This upright plate carries one rubber track's wheels and joins them to the chassis. y runs rearward from the chassis centre, z up from the floor.

- Drive bearing and motor flange: 33.95 mm spigots at (229, 69), M4 screws on a 38 mm square.
- Idler axle, 12 mm: slides from y −248 to −226 at z 69. Its guide block's M4 screws, from inboard, lie on 46 × 30 mm about (−238, 69).
- Axle pilots, 9.98 mm: y ±47.5 and ±142.5 at z 32.5; (0, 97); (−162.5, 82).
- M5 screws from inboard, with no access behind: y −116, −92, 166, 190 at z 28 (two 38 mm long cleats); y −187.5, 137.5, 162.5 at z 82.

It must stay inside the track, whose inner face wraps 55 mm radius at the drive and idler and lies at z 9.5 below and 124 above. The floor pushes with 137 N up, 26 mm outboard of the plate, and 110 N sideways. Wet grit. 300 a year.

Every neighbour bears on one of two parallel faces, so this is a flat plate: laser-cut 6061-T6, 4.76 mm thick, with the fitted holes machined afterwards and the whole anodised.

The floor loads bend it outward at the cleats: 137 N × 26 mm plus 110 N × 28 mm is 6.6 N m. Counting only the 50 mm of plate left between the holes at both cleats, that gives about 35 MPa.

The axle holes are 10 mm, close on the 9.98 mm pilots, because this plate sets the wheels' alignment. They and the 34 mm hub hole have a 0.4 mm lead-in. The idler's slot is 12.2 mm wide. The block's screws go into M4 threads in the plate. Where no tool reaches the far side, 6.4 mm holes take self-clinching M5 nuts.

The outline runs from z 16 to below 118 and so clears the belt. Four windows save about 0.1 kg.

The part in build123d (millimetres):

```python
"""Inner plate, drawn flat: x is the brief's y (rearward), y is its z (up from the floor), and z runs through the thickness."""

from build123d import *

CLEAR = {3: 3.4, 4: 4.5, 5: 5.5, 6: 6.6}
CLINCH = {4: (5.4, 7.9), 5: (6.4, 8.7)}  # self-clinching nuts: shank and body
DRIVE_Y, IDLER_Y, AXLE_Z = 229, -238, 69
END_WHEEL_D = 110
ROAD_WHEEL_D = 46
TOP_ROLLER_D = 54
ROAD_WHEELS, ROAD_PITCH = 4, 95
ROAD_Y = [ROAD_PITCH * (k - (ROAD_WHEELS - 1) / 2) for k in range(ROAD_WHEELS)]
CARCASS = 4
RIB_H = 5
PIP_H = 0.5
ROAD_Z = PIP_H + RIB_H + CARCASS + ROAD_WHEEL_D / 2
ROLLER_Y, ROLLER_Z = 0, AXLE_Z + (END_WHEEL_D - TOP_ROLLER_D) / 2
WHEEL_PLACES = [(y, ROAD_Z) for y in ROAD_Y] + [(ROLLER_Y, ROLLER_Z)]
B6900 = (10, 22, 6, 13.8)
B6001 = (12, 28, 8, 17.1)
PLATE_T = 4.76  # the stock plate nearest to 5
PLATE_LOW, PLATE_CHIN, PLATE_WAIST, PLATE_HIGH, PLATE_NOSE = 16, 24, 90, 102, 40
KEEL_Y, REAR_RAMP, FRONT_RAMP, RAMP_R = 160, (200, 155), (-130, -190), 60
EAR_FOOT, EAR_PEAK, EAR_R = 17, 118, 11
WINDOW_Z, WINDOW_R = (42, 71), 3
WINDOWS = [(104, 193, 184), (8, 88, 88), (-8, -88, -88), (-102, -140, -144)]  # y of the upright end, of the other end below, and above
HUB_HOLE_D, HUB_SCREWS = 34, 38
UPPER_Z = 82
HOLE_LEAD_IN = 0.4
AXLE_D = B6900[0]
IDLER_AXLE_D = B6001[0]
BLOCK_SCREWS = (46, 30)
SLIDE_BACK, SLIDE_ON, SLIDE_PLAY = 12, 10, 0.2  # travel of the idler: the 10 ahead take up 20 of track, or 1.5 % of its length
DECK_SCREW_PITCH = 25
BRACKET_Y = (-175, 150)
BRACKET_BOLT_Y = [y + k * DECK_SCREW_PITCH / 2 for y in BRACKET_Y for k in (-1, 1)]
SPACER_Y = BRACKET_BOLT_Y[1]
FRAME_SCREW_Y = [y for y in BRACKET_BOLT_Y if y != SPACER_Y]
BELLY_Z = PLATE_LOW
BELLY_T = 4
FLOOR_Z = BELLY_Z + BELLY_T
BAR_H = 16
BAR_Y = (-104, 178)
BAR_TOP = FLOOR_Z + BAR_H
CLEAT_T = 4
CLEAT_PITCH = 24
CLEAT_DROP = 12


def rounded(corners):
    """A polygon from (x, y) corners; a third number rounds that corner."""
    with BuildSketch() as sketch:
        Polygon(*[c[:2] for c in corners], align=None)
        for x, y, radius in (c for c in corners if len(c) == 3):
            fillet(sketch.vertices().sort_by_distance((x, y, 0))[0], radius)
    return sketch.sketch


def grid(x, y, across, along):
    """The four corners of a hole pattern about (x, y)."""
    return [(x + i * across / 2, y + j * along / 2) for i, j in ((-1, -1), (1, -1), (1, 1), (-1, 1))]


HUB_SCREW_PLACES = grid(DRIVE_Y, AXLE_Z, HUB_SCREWS, HUB_SCREWS)
BLOCK_SCREW_PLACES = grid(IDLER_Y, AXLE_Z, *BLOCK_SCREWS)
AXLE_HOLES = [*WHEEL_PLACES, (SPACER_Y, UPPER_Z)]
CLEAT_SCREW_PLACES = [(y + k * CLEAT_PITCH / 2, BAR_TOP + CLEAT_T - CLEAT_DROP) for y in BAR_Y for k in (-1, 1)]
CLINCH_PLACES = CLEAT_SCREW_PLACES + [(y, UPPER_Z) for y in FRAME_SCREW_Y]


def side_plate_outline():
    """Outline, windows, hub hole and idler slot."""
    rear, front, nose = DRIVE_Y + PLATE_NOSE, IDLER_Y - PLATE_NOSE, PLATE_NOSE - 1
    with BuildSketch() as sketch:
        add(rounded([(front, PLATE_CHIN, nose), (-KEEL_Y, PLATE_LOW, RAMP_R), (KEEL_Y, PLATE_LOW, RAMP_R), (rear, PLATE_CHIN, nose), (rear, PLATE_HIGH, nose),
                     (REAR_RAMP[0], PLATE_HIGH, RAMP_R), (REAR_RAMP[1], PLATE_WAIST, RAMP_R),
                     (ROLLER_Y + EAR_FOOT, PLATE_WAIST, EAR_R), (ROLLER_Y, EAR_PEAK, EAR_R), (ROLLER_Y - EAR_FOOT, PLATE_WAIST, EAR_R),
                     (FRONT_RAMP[0], PLATE_WAIST, RAMP_R), (FRONT_RAMP[1], PLATE_HIGH, RAMP_R), (front, PLATE_HIGH, nose)]))
        low, high = WINDOW_Z
        for upright, below, above in WINDOWS:
            add(rounded([(y, z, WINDOW_R) for y, z in ((upright, low), (below, low), (above, high), (upright, high))]), mode=Mode.SUBTRACT)
        with Locations((DRIVE_Y, AXLE_Z)):
            Circle(HUB_HOLE_D / 2, mode=Mode.SUBTRACT)
        with Locations((IDLER_Y + (SLIDE_BACK - SLIDE_ON) / 2, AXLE_Z)):
            SlotCenterToCenter(SLIDE_BACK + SLIDE_ON - SLIDE_PLAY, IDLER_AXLE_D + SLIDE_PLAY, mode=Mode.SUBTRACT)
    return sketch.sketch


axle_holes = [(AXLE_D, AXLE_HOLES)]
more_holes = [(CLINCH[5][0], CLINCH_PLACES)]

with BuildPart() as plate:
    extrude(side_plate_outline(), PLATE_T)
    for d, places in (*axle_holes, (CLEAR[4], HUB_SCREW_PLACES), (4, BLOCK_SCREW_PLACES), *more_holes):
        with Locations(*places):
            Hole(d / 2)
    led_in = [HUB_HOLE_D, *(d for d, _ in axle_holes)]
    chamfer([e for e in plate.edges().filter_by(GeomType.CIRCLE) if any(abs(2 * e.radius - d) < 0.01 for d in led_in)], HOLE_LEAD_IN)

result = plate.part
```
